- Carries a robot arm along a covered ball-screw axis; 200 a year.
- Datum: x along the axis from the slider's middle, y across, z up from the body's foot.
- Below: four rail carriages, tops at z 33, centres x ±52, y ±21, each 34 wide with M4 threads 26 × 26.
- Nut on the axis y 0, z 56: body 28 × 47, flange 48 × 40 × 10, four screws at y ±15, z 56 ± 13.5. Peak thrust 2,100 N.
- The body's top is at z 85, with a 58 wide opening.
- A 66 wide steel strip closes it and must pass through the slider, bending on 40 mm or more.
- Two separate deflectors lift the strip over the slider, each held by an M3 screw from above at x ±39, y 0, z 81.
- A plastic cap covers the strip there: M3 from above at x ±33.5, y ±45, z 101.5. The flag for the limit switches: M2.5 at x 28.5 and 33.5, z 91.5, in the side at y 55.
- Arm plate at z 105: M8 at x ±67, y ±45; M6 at x 6 and 6 mm dowels at x -6, y ±45.
- Worst roll moment from the arm: 580 N m.
- Slider and nut flange together: at most 200 long.
- Carriages and nut need grease from the side.

The arm sits outside the body and the guides inside, with the strip between them, so the load has to go round the strip. I mill one piece from 6061-T6. A 48 mm wide core holds the nut and rises through the 58 mm opening. Above it a 13 mm plate spreads to two cheeks, 76 mm apart, and the strip passes over the plate between them.

The joining part of the plate is 66 mm long. At 580 N m each side takes 580 / 0.09 = 6.4 kN, 21 mm out from the neck. That gives 6,400 × 21 / (66 × 13² / 6) = 72 N/mm² of plain bending.

An 8 mm wide shoulder between the carriages aligns both rows. The inner carriage screws go down through 7.5 mm holes that cut into the nut's bore, so they are tightened before the nut goes in. Raised pads carry the arm plate, so only these need facing. Drilled channels lead from nipples in the core's sides to the carriages and nut.

The part in build123d (millimetres):

```python
"""X slider."""

import math
from types import SimpleNamespace as Sizes
from build123d import *

EAST = (1, 0, 0)
WEST = (-1, 0, 0)
SOUTH = (0, -1, 0)
UP = (0, 0, 1)
DOWN = (0, 0, -1)
SIDES = (1, -1)
CUT = Mode.SUBTRACT
PITCH = {2: 0.4, 2.5: 0.45, 3: 0.5, 4: 0.7, 5: 0.8, 6: 1, 8: 1.25, 20: 1}  # M20 is fine
CORE = {2.5: 2.05, 3: 2.5, 4: 3.3, 5: 4.2, 6: 5, 8: 6.8, 20: 19}
CLEAR = {2: 2.4, 2.5: 2.9, 3: 3.4, 4: 4.5, 5: 5.5, 6: 6.6, 8: 9}
CAP_HEAD = {2: 3.8, 3: 5.5, 4: 7, 5: 8.5, 6: 10, 8: 13}
LEAD_IN = 0.5
RAIL_15 = Sizes(series="15, low", width=15, height=15, waist=11, top=24, gap=4.3, wide=34, long=61.4, steel=39.4, holes=(26, 26), bolt=4, deep=5, lips=(25, 4),
                screw=5, pitch=60, thread=8, kn=11.4, grams=140, per_mm=1.45)
RAIL_WIDE = Sizes(series="miniature wide 30, long, with dowel hole", width=30, height=9, waist=28, top=15, gap=3, wide=50, long=68.5, steel=53.8, holes=(35, 35), bolt=4, deep=4.5, lips=(30.5, 12.5),
                  screw=5, pitch=40, thread=6.5, kn=7.87, grams=167, per_mm=1.98)
RAIL_12 = Sizes(series="miniature 12, standard", width=12, height=8, waist=10, top=13, gap=3, wide=27, long=34.7, steel=21.7, holes=(15, 20), bolt=3, deep=3.5, lips=(14, 10),
                screw=4, pitch=25, thread=6, kn=2.84, grams=34, per_mm=0.65)
NUT_16 = Sizes(screw=16, d=28, long=47, out=10, flange=(48, 40, 58), holes=(15, 13.5), sunk=4.3, bolt_length=12, passage=19, style="flange to order", grams=241)
NUT_12 = Sizes(screw=12, d=24, long=38.5, out=10, flange=(40, 30, 40), holes=tuple(Vector(16, 0).rotate(Axis.Z, 30))[:2], sunk=0, bolt_length=16, passage=15,
               style="flanged nut 24 x 48.5, shrunk-on collar", grams=160)
NUT_NOSE = Sizes(screw=12, d=25.5, long=10, out=29, flange=None, nose=20, passage=14, style="nut 25.5 x 39 with nose M20x1, shrunk-on collar", grams=100)
NUT_BOLT, NUT_FEED = 4, 6  # a flanged nut takes its grease so far behind the flange
BUMPER, SMALL_BUMPER = Sizes(piece="Bumper", d=30, bore=23), Sizes(piece="Small bumper", d=24, bore=18)
BUMPER_THICK, BUMPER_SUNK = 5, 1
X = Sizes(
    name="X", frame=Plane((0, 691, 0), x_dir=SOUTH, z_dir=UP).location, length=670, end=21, block=20, square=0,
    foot=55, top=39, shoulder=50, height=85, groove=12.5, strip=33, slider=346,
    end_screw=5, end_screw_length=25, end_holes=(46, (10, 41)), clamp_holes=20.6, port=4, port_length=6, port_z=57,
    foot_screw=6, foot_row=48, foot_holes=(33, 133, 290, 447, 547),
    side=(38, 55), side_length=77, table=20, pad=(18, 14), pad_pitch=67, pad_row=45, pad_screw=8, pad_pin=6,
    cap=106.5, crease=80, cap_width=57, nose=48, cap_holes=(33.5, 45),
    sensor_side=1, brackets=((160, -1), (592, 1)), flag_at=31, flag_blade=(-5, 8),
    axis=56, slot=29, wall=5, bays=((41.5, 46),), floor=4, chamber=(43.7, 52.5, 15, 36), pins=(21, 4.5), foot_pins=(83, 497), grease=(300, 56),  # inside of the body
    rail=RAIL_15, rails=(-21, 21), seat=9, rail_screw=12, carriages=(-52, 52), nut=NUT_16, bumper=BUMPER, lead=10, kn=10.8,  # guide and screw
    core=(-91, 84), core_width=24, sole_width=38, sole_thick=5.5, sole_screw=10, datum=(-72, 72, -4, 4), neck=24, bridge_at=0, bridge=33, lap=3, wing=14, ramp=24, bend=40,  # slider and strip under the cap
    motor_side=-1, motor=105, watts=400, torque=1.27, brake=False, motor_grams=1700, thrust=700, speed=500,  # servo
    centres=100, belt=15, case=(-31, 146, -53, 41), case_depth=43, case_inset=5)  # belt drive
Y = Sizes(
    name="Y", frame=Plane((35, 351, 170), x_dir=EAST, z_dir=SOUTH).location, length=464, end=16, block=16, square=35,
    foot=35, top=25, shoulder=27, height=63, groove=4.5, strip=19.5, slider=172,
    end_screw=4, end_screw_length=20, end_holes=(29, (8, 21.5)), clamp_holes=11, port=3, port_length=4, port_z=36,
    foot_screw=5, foot_row=29, foot_holes=(73, 173, 312, 412),
    side=(22, 34), side_length=47, table=17, pad=(14, 10), pad_pitch=38, pad_row=29, pad_screw=5, pad_pin=5,
    cap=80, crease=56, cap_width=36, nose=26, cap_holes=(19, 28),
    sensor_side=-1, brackets=((62, 1), (393, 1)), flag_at=0, flag_blade=(-5, 26),
    axis=35, slot=15.2, wall=4, bays=((22, 33), (25.5, 23)), floor=4.5, chamber=None, pins=(29, 14.75), foot_pins=(95, 270), grease=(215, 35),  # inside of the body
    rail=RAIL_WIDE, rails=(0,), seat=6.5, rail_screw=8, carriages=(-34.5, 34.5), nut=NUT_12, bumper=SMALL_BUMPER, lead=10, kn=6.3,  # guide and screw
    core=(-69, 67), core_width=18, sole_width=21.5, sole_thick=6, sole_screw=10, datum=None, neck=13.5, bridge_at=0, bridge=29, lap=3, wing=8, ramp=23, bend=40,  # slider and strip under the cap
    motor_side=1, motor=80, watts=200, torque=0.64, brake=False, motor_grams=1180, thrust=350, speed=500,  # ratings
    centres=75, belt=9, case=(-38, 107, -35, 35), case_depth=30, case_inset=3.5)  # belt
Z = Sizes(
    name="Z", frame=Plane((207, 254, 391), x_dir=DOWN, z_dir=SOUTH).location, length=329, end=13, block=14.5, square=30,
    foot=29, top=21, shoulder=27, height=54, groove=4.5, strip=15.5, slider=171,
    end_screw=4, end_screw_length=16, end_holes=(23.5, (7, 20)), clamp_holes=7, port=3, port_length=5, port_z=37,
    foot_screw=4, foot_row=25, foot_holes=(91, 171, 251),
    side=(17, 27.5), side_length=37.5, table=17, pad=(11.5, 7.5), pad_pitch=27.5, pad_row=23.75, pad_screw=4, pad_pin=4,
    cap=60, crease=38, cap_width=29.5, nose=24, cap_holes=(15, 22.5),
    sensor_side=1, brackets=((64.5, 1), (277, 1)), flag_at=1, flag_blade=(-6, 6),
    axis=30, slot=11, wall=5, bays=((19, 19),), floor=4.5, chamber=None, pins=(23.5, 13.5), foot_pins=(111, 231), grease=(150, 34),  # inside of the body
    rail=RAIL_12, rails=(0,), seat=6, rail_screw=8, carriages=(-24, 11.5), nut=NUT_NOSE, bumper=SMALL_BUMPER, lead=5, kn=7.9,  # guide and screw
    # Core and hump lie toward the motor, so that the cap runs down over the strip's clamp and the flag reaches the lower sensor
    core=(-52.5, 29), core_width=15, sole_width=15, sole_thick=17, sole_screw=20, datum=(-30, 23, -15, -13.5), neck=10, bridge_at=-19.5, bridge=18, lap=1.5, wing=7, ramp=27, bend=35,
    motor_side=-1, motor=113, watts=200, torque=0.64, brake=True, motor_grams=1600, thrust=720, speed=250,  # ratings
    centres=0)
GREASE = Sizes(nipple=4, long=4, channel=2.5, port=6, head=(8, 0.8), access=12)
PIN_LENGTH = {3: 8, 4: 12, 5: 14, 6: 16}
CARRIAGE_PIN = 3
CARRIAGE_PIN_ROW = 13
PIN_FIT = 0.02  # their holes are reamed so much under in one piece, and over in the other
DRIVE_FROM = 19
RIDE, CORE_DROP, NECK_DROP, WING_FILLET, PAD_HEIGHT, DATUM = 1, 11.2, 4, 5.5, 3.5, 2.5
MIDDLE_PAD = Sizes(long=26, screw=6, off=6)  # on X a screw beside the dowel ties the adapter plate down over each wing
STRIP_OVER = 1
DEFLECTOR_SCREW = (6, 3.5)
FLAG = Sizes(thick=1, top=9.5, screws=2.5, screw_z=6.5, step=1.5, neck=-1, tip=-8, corner=1, room=2)
PULLEY = Sizes(teeth=20, d=30.69, deep=2.16, mouth=3.25, bottom=3.05, round=1.48, flange=36, rim=1.5, hub=8, screw_hub=20, motor_hub=26)
COUPLING = Sizes(d=32, at=23.5, hub=12, jaws=11, bore=15, slit=1, screws=(8.5, 11))
for m in (X, Y, Z):
    m.room = m.top - m.wall
    m.sole = m.seat + m.rail.top
    m.crest, m.rise = m.bridge + m.lap, m.wing + STRIP_OVER
    m.hump = m.crest + m.rise / math.tan(math.radians(m.ramp))
    m.flag_half = -m.flag_blade[0]
    m.stops = (BUMPER_THICK - BUMPER_SUNK + m.nut.out - m.core[0], m.length - BUMPER_THICK + BUMPER_SUNK - m.core[1])
    count = int((m.length - 20) // m.rail.pitch) + 1
    m.rail_holes = [m.length / 2 + (k - (count - 1) / 2) * m.rail.pitch for k in range(count)]
    m.drive = Plane((-m.block, 0, m.axis), x_dir=(0, m.motor_side, 0), z_dir=WEST).location  # outer face of the bearing block, x toward the motor
    m.shaft_end = DRIVE_FROM + m.belt + 2 + 2 * PULLEY.rim + PULLEY.hub if m.centres else COUPLING.at + COUPLING.hub
HOLES = []  # the hole table of the piece last built


def corners(a, b, z=0):
    return [(i * a, j * b, z) for i in SIDES for j in SIDES]


def block(x0, x1, y0, y1, z0, z1, mode=Mode.ADD):
    with Locations((min(x0, x1), min(y0, y1), min(z0, z1))):
        Box(abs(x1 - x0), abs(y1 - y0), abs(z1 - z0), align=Align.MIN, mode=mode)


def outline(points):
    """A closed sketch; a point (u, v, r) is a rounded corner."""
    with BuildSketch() as sketch:
        Polygon(*[p[:2] for p in points], align=None)
        for r in sorted({p[2] for p in points if len(p) == 3}):
            fillet([sketch.vertices().sort_by_distance(p[:2])[0] for p in points if p[2:] == (r,)], r)
    return sketch.sketch


def along_z(sketch, z0, z1, mode=Mode.ADD):
    extrude(Plane.XY.offset(z0) * sketch, amount=z1 - z0, dir=UP, mode=mode)


def drilled(points, out, d, depth, through=False, mouth=0, kind="drill"):
    """Holes at points of a face that looks along out; mouth: diameter of their 90 degree countersink."""
    HOLES.extend(Sizes(kind=kind, at=Vector(p), out=Vector(out), d=d, depth=depth, through=through, mouth=mouth) for p in points)
    below = (Align.CENTER, Align.CENTER, Align.MAX)
    with Locations(*[Plane(p, z_dir=out) for p in points]):
        Cylinder(d / 2, depth, align=below, mode=CUT)
        if mouth:
            Cone(d / 2, mouth / 2, (mouth - d) / 2, align=below, mode=CUT)


def tapped(points, out, size, depth, through=False, mouth=0, core=0):
    """core: length of a tap drill hole that runs right through."""
    drilled(points, out, CORE[size], core or (depth if through else depth + 2 * PITCH[size]), through or core > 0)
    drilled(points, out, size, depth, through, mouth, "tap")


def reamed(points, out, d, fit=-PIN_FIT, short=1):
    """Holes for half a dowel; the reamer stops short of the drill."""
    depth = PIN_LENGTH[d] / 2 + 0.5
    drilled(points, out, round(d - 0.2, 1), depth + short)
    drilled(points, out, round(d + fit, 2), depth, mouth=d + 0.6, kind="ream")


def bored(point, out, d, depth, through=False):
    drilled([point], out, d, depth, through, d + 2 * LEAD_IN, "bore")


def outlets(m):
    """Where the slider's sole meets the inner grease lip of each carriage."""
    along, across = m.rail.lips
    return [(x + s * along, y - math.copysign(across, y), m.sole) for x, s in zip(m.carriages, SIDES) for y in m.rails]


def nut_holes(m, x):
    return [(x, y, m.axis + z) for y, z, _ in corners(*m.nut.holes)]


def carriage_holes(m, z):
    along, across = m.rail.holes
    return [(x + u, y + v, z) for x in m.carriages for y in m.rails for u, v, _ in corners(along / 2, across / 2)]


def pad_holes(m):
    return corners(m.pad_pitch, m.pad_row, m.height + m.table)


def middle_pads(m, x=0):
    return [(x, s * m.pad_row, m.height + m.table) for s in SIDES]


def pad_pins(m):
    return middle_pads(m, -MIDDLE_PAD.off if m is X else 0)


def pads(m, play, z0, z1, mode):
    for x, y, _ in pad_holes(m) + middle_pads(m):
        long = MIDDLE_PAD.long if m is X and x == 0 else m.pad[0]
        block(x - long / 2 - play, x + long / 2 + play, y - m.pad[1] / 2 - play, y + m.pad[1] / 2 + play, z0, z1, mode)


def flag_holes(m, out=0):
    return [(m.flag_at + s * FLAG.screws, m.sensor_side * (m.side[1] + out), m.height + FLAG.screw_z) for s in SIDES]


def carriage_pins(m):
    return [(x, CARRIAGE_PIN_ROW, m.sole) for x in m.carriages]


def nipples(m):
    """One for each carriage and one for the nut, in the sides of the core: place, side, and depth of the hole behind it."""
    feed = m.core[0] + (NUT_FEED if m.nut.flange else m.nut.long + GREASE.nipple + 0.5)
    ends = [(x, y) for x, y, _ in outlets(m)] + [(feed, 3 - m.nut.passage / 2)]
    return [((x, math.copysign(m.core_width, y), m.grease[1]), (0, math.copysign(1, y), 0), m.core_width - abs(y) + GREASE.channel / 2 + 0.3) for x, y in ends]


def wing_end(m, way):
    """One end of the plate that joins the cheeks under the strip: notched between them, or flush with them."""
    (inner, outer), end, edge = m.side, way * m.side_length, m.bridge_at + way * m.bridge
    half = [(end, outer)] + [(end, inner), (edge, inner, WING_FILLET)] * (edge != end)
    return half + [(p[0], -p[1], *p[2:]) for p in reversed(half)]


def deflector_holes(m, z):
    return [(m.bridge_at + s * (m.bridge + DEFLECTOR_SCREW[0]), 0, m.height - NECK_DROP + z) for s in SIDES]


m = X

h, (x0, x1), (inner, outer) = m.height, m.core, m.side
table, seat, nut, bolt = h + m.table, m.sole + m.sole_thick, m.nut, m.rail.bolt
with BuildPart() as slider:
    block(x0, x1, -m.core_width, m.core_width, m.sole, h - CORE_DROP)
    block(x0, x1, -m.sole_width, m.sole_width, m.sole, seat)
    if m.datum:  # the carriages are pushed against this shoulder while their screws are tightened
        block(*m.datum, m.sole - DATUM, m.sole)
    else:  # wider than the sole, each sits on a dowel
        reamed(carriage_pins(m), DOWN, CARRIAGE_PIN)
    block(max(x0, m.bridge_at - m.hump), min(x1, m.bridge_at + m.hump), -m.neck, m.neck, h - CORE_DROP, h - NECK_DROP)
    block(m.bridge_at - m.bridge, m.bridge_at + m.bridge, -m.neck, m.neck, h - NECK_DROP, h + RIDE)
    along_z(outline(wing_end(m, 1) + wing_end(m, -1)[::-1]), h + RIDE, h + m.wing)
    for s in SIDES:  # the strip passes between these two cheeks
        block(-m.side_length, m.side_length, s * inner, s * outer, h + m.wing, table - PAD_HEIGHT)
    pads(m, 0, table - PAD_HEIGHT, table, Mode.ADD)
    drilled([(x0, 0, m.axis)], WEST, nut.passage, x1 - x0, True)
    if nut.flange:
        bored((x0, 0, m.axis), WEST, nut.d, nut.long + 0.5)
        tapped(nut_holes(m, x0), WEST, NUT_BOLT, 2 * NUT_BOLT + 1)
    else:  # the nut's nose is screwed in up to its shoulder, with thread lock
        block(x0, x0 + nut.long + 0.5, -m.core_width, m.core_width, m.sole - DATUM, m.sole)
        tapped([(x0, 0, m.axis)], WEST, nut.nose, nut.long + 1.5)
        drilled([(x0, 0, m.axis)], WEST, nut.nose, LEAD_IN, mouth=nut.nose + 2 * LEAD_IN, kind="chamfer")
    drilled(carriage_holes(m, m.sole), DOWN, CLEAR[bolt], m.sole_thick, True)
    drilled([p for p in carriage_holes(m, h + m.wing) if abs(p[1]) < m.core_width], UP, CAP_HEAD[bolt] + 0.5, h + m.wing - seat, kind="sink")
    drilled(outlets(m), DOWN, GREASE.channel, m.grease[1] - m.sole)
    for at, out, depth in nipples(m):
        drilled([at], out, GREASE.nipple - 0.2, depth)
        drilled([at], out, GREASE.nipple - PIN_FIT, GREASE.long + 0.2, kind="ream")
    deep = m.table - RIDE < 2.5 * m.pad_screw
    tapped(pad_holes(m), UP, m.pad_screw, m.table - RIDE if deep else 2 * m.pad_screw + 0.5, deep)
    reamed(pad_pins(m), UP, m.pad_pin, 0 if m is Z else -PIN_FIT)  # on Z: H7 for the dowels of the tool
    if m is X:
        tapped(middle_pads(m, MIDDLE_PAD.off), UP, MIDDLE_PAD.screw, m.table - RIDE, True)
    tapped(corners(*m.cap_holes, table - PAD_HEIGHT), UP, 3, 6)
    tapped(deflector_holes(m, 0), UP, 3, 5.5)
    tapped(flag_holes(m), (0, m.sensor_side, 0), 2.5, 5)

result = slider.part
```
